The door of a toy car that swings out as a robot's arm. This piece is its visible shell. Measure from the car's middle (x), a line in the seam behind the door (y, forward negative) and the floor (z).

- Back plate: lies from x 31.2 to 32.7, inside the shell's rim. 2.2 x 6 screws, their heads seated at x 31.8, come through it at (y, z) = (-6.5, 33.5), (-6.5, 27) and (-46.5, 31).
- Its neck to the dummy wheel leaves forward past y -55, z 14.4 to 28.4, up to x 34.4.
- Front wing's edge: from (-46.3, 43.7) by (-51.9, 35.9) to (-58.5, 30.7). The wheel starts at y -60.5.
- Rear body: starts at y 0.3. Roof: starts at z 43.5, above the door.
- Chassis ledge: top at z 12, out to x 36.8; the door closes down over it and should hide its edge.
- Body side: x 39.5 at its widest.
- The toy, 300 g, is picked up by this door.
- 200,000 a year.

No screw should show outside, so the shell is a shallow tray, open toward the car, and the back plate is screwed on from behind. Three bosses, 4.1 mm across at the tip and 4.3 mm at the root, with 1.8 mm pilots, stand on the plate's face at x 32.7. They carry the toy's 3 N with ease.

The outside is the car's own flank, so door and body line up when closed. The skin is 1.6 mm thick and the rim 1.3 mm. The pilots run on into the skin, to x 38.3, and leave 0.6 mm of it at the thinnest; the 6 mm screws stop short of that, but 8 mm ones would come through. The front edge keeps 0.5 mm from the wing.

At the foot, everything inside x 37.4 is cut away up to z 12.4. What is left is a thin lip that hangs outside the chassis ledge with 0.6 mm to spare and hides it. A notch 3.5 mm deep in the front rim lets the wheel's neck out.

ABS takes the knocks that an arm gets. The tray draws sideways off its core, with 1 degree of draft; the pilots have 0.6, and the ends of the notch, only 3.5 mm deep, have none.

The part in FreeCAD (millimetres):

```python
"""Left door."""

import math
import FreeCAD as App
import Part
from FreeCAD import Vector

WALL = 1.5
DRAFT, RIB_DRAFT = 1, 0.6  # degrees, on walls and bosses, and in the pilots
GAP = 0.3  # over the neck
PILOT_D = 1.8
BOSS_D = 4.2
HULL = [  # y, half width at the shoulder, half width and height of the belt edge, crown
    (-112, 37, 32.3, 40, 42.6), (-95, 38, 33.5, 41.8, 44.2), (-78, 38.6, 34.3, 43.2, 45.4), (-60, 39.2, 35, 44.2, 46.5),
    (-40, 39.5, 35.2, 44.5, 47.2), (-20, 39.5, 35.3, 44.5, 47.5), (0, 39.5, 35.3, 44.6, 47.8), (22, 39.5, 35.2, 45.4, 48.5),
    (44, 39.2, 34.5, 46.2, 49.2), (64, 38, 33.2, 46.3, 49), (85, 35.5, 31, 45.5, 47.5)]
SILL_Z, CREASE_Z, SHOULDER_Z, BELT_Z = 10, 19.5, 32, 43.2
DOOR = [(-0.4, SILL_Z), (-0.4, BELT_Z), (-46, BELT_Z), (-51.5, 35.5), (-58, 30.5), (-58, SILL_Z)]
DOOR_INSIDE, DOOR_SEAT = 31.2, 0.6
DOOR_SCREWS = [(-6.5, 33.5), (-6.5, 27), (-46.5, 31)]
NECK_Z, NECK_T = (14.4, 28.4), 3.2  # from the back plate to the dummy wheel


def outline(points, x):
    """A closed polygon of (y, z) points at x."""
    return Part.makePolygon([Vector(x, y, z) for y, z in [*points, points[0]]])


def rect(u0, u1, v0, v1):
    return [(u0, v0), (u1, v0), (u1, v1), (u0, v1)]


def rounds(d, centres, start, end, draft=DRAFT):
    """Round pads along x; the draft narrows them toward the end."""
    length = abs(end - start)
    way = Vector(math.copysign(1, end - start), 0, 0)
    tip = d / 2 - length * math.tan(math.radians(draft))
    return [Part.makeCone(d / 2, tip, length, Vector(start, y, z), way) for y, z in centres]


def inset(points, by):
    """A polygon's points with every side moved inward."""
    turn = math.copysign(1, sum(a[0] * b[1] - b[0] * a[1] for a, b in zip(points, [*points[1:], points[0]])))
    moved = []
    for a, b, c in zip([points[-1], *points], points, [*points[1:], points[0]]):
        one, two = math.radians(bearing(a, b) + 90 * turn), math.radians(bearing(b, c) + 90 * turn)
        reach = by / (1 + math.cos(two - one))
        moved.append((b[0] + reach * (math.cos(one) + math.cos(two)), b[1] + reach * (math.sin(one) + math.sin(two))))
    return moved


def flip(points):
    return [(-x, z) for x, z in points]


def pad(points, start, end, draft=DRAFT):
    """Extrudes a polygon along x; the draft narrows it toward the end."""
    by = abs(end - start) * math.tan(math.radians(draft))
    return Part.makeLoft([outline(points, start), outline(inset(points, by), end)], True, True)


def pilots(centres, mouth, floor):
    """Cored holes for thread-forming screws."""
    return rounds(PILOT_D, centres, mouth, floor, RIB_DRAFT)


def bearing(a, b):
    return math.degrees(math.atan2(b[1] - a[1], b[0] - a[0]))


def hull_section(y, half, belt_x, belt_z, crown):
    """Sill, crease, shoulder, belt and deck."""
    def place(points):
        return [Vector(x, y, z) for x, z in points]

    belt = (belt_x, belt_z)
    flank = [(half - 0.5, 5), (half - 0.4, CREASE_Z), (half - 1, CREASE_Z + 2), (half, SHOULDER_Z)]
    bulge = (flank[-1][0] * 0.62 + belt[0] * 0.38, flank[-1][1] * 0.42 + belt[1] * 0.58)
    deck = [belt, (belt[0] * 0.6, belt[1] * 0.27 + crown * 0.73), (0, crown)]
    side = [flank[-1], bulge, belt]
    top = Part.BSplineCurve()
    top.interpolate(place([*deck, *flip(deck[:2])[::-1]]))
    return Part.Wire([
        *Part.makePolygon(place([*flip(flank)[::-1], *flank])).Edges,
        Part.Arc(*place(side)).toShape(),
        top.toShape(),
        Part.Arc(*place(flip(side)[::-1])).toShape()])


def make_hull():
    return Part.makeLoft([hull_section(*row) for row in HULL], True, False, False, 8)


def door_panel(by):
    return inset([(y, z + 2.3 * (z == SILL_Z)) for y, z in DOOR], by)


def make_left_door():
    hull = make_hull()
    door = pad(DOOR, DOOR_INSIDE, 41).common(hull)
    door = door.cut(pad(rect(-70, 10, 0, SILL_Z + 2.4), DOOR_INSIDE - 1, 37.4))  # clears the chassis ledge and leaves the lip

    hollow = pad(door_panel(1.3), DOOR_INSIDE, 41).common(hull.translated(Vector(-1.6, 0, 0)))
    for boss in rounds(BOSS_D + 0.2, DOOR_SCREWS, 40, DOOR_INSIDE + WALL):
        hollow = hollow.cut(boss)
    door = door.cut(hollow)

    neck = Part.makeBox(NECK_T + GAP, 5.2, NECK_Z[1] - NECK_Z[0] + 0.4, Vector(DOOR_INSIDE, -60, NECK_Z[0] - 0.2))
    door = door.cut(neck)  # for the back plate's neck
    for pilot in pilots(DOOR_SCREWS, DOOR_INSIDE + WALL, DOOR_INSIDE + DOOR_SEAT + 6.5):
        door = door.cut(pilot)
    return door


result = make_left_door()
Part.show(result)
```
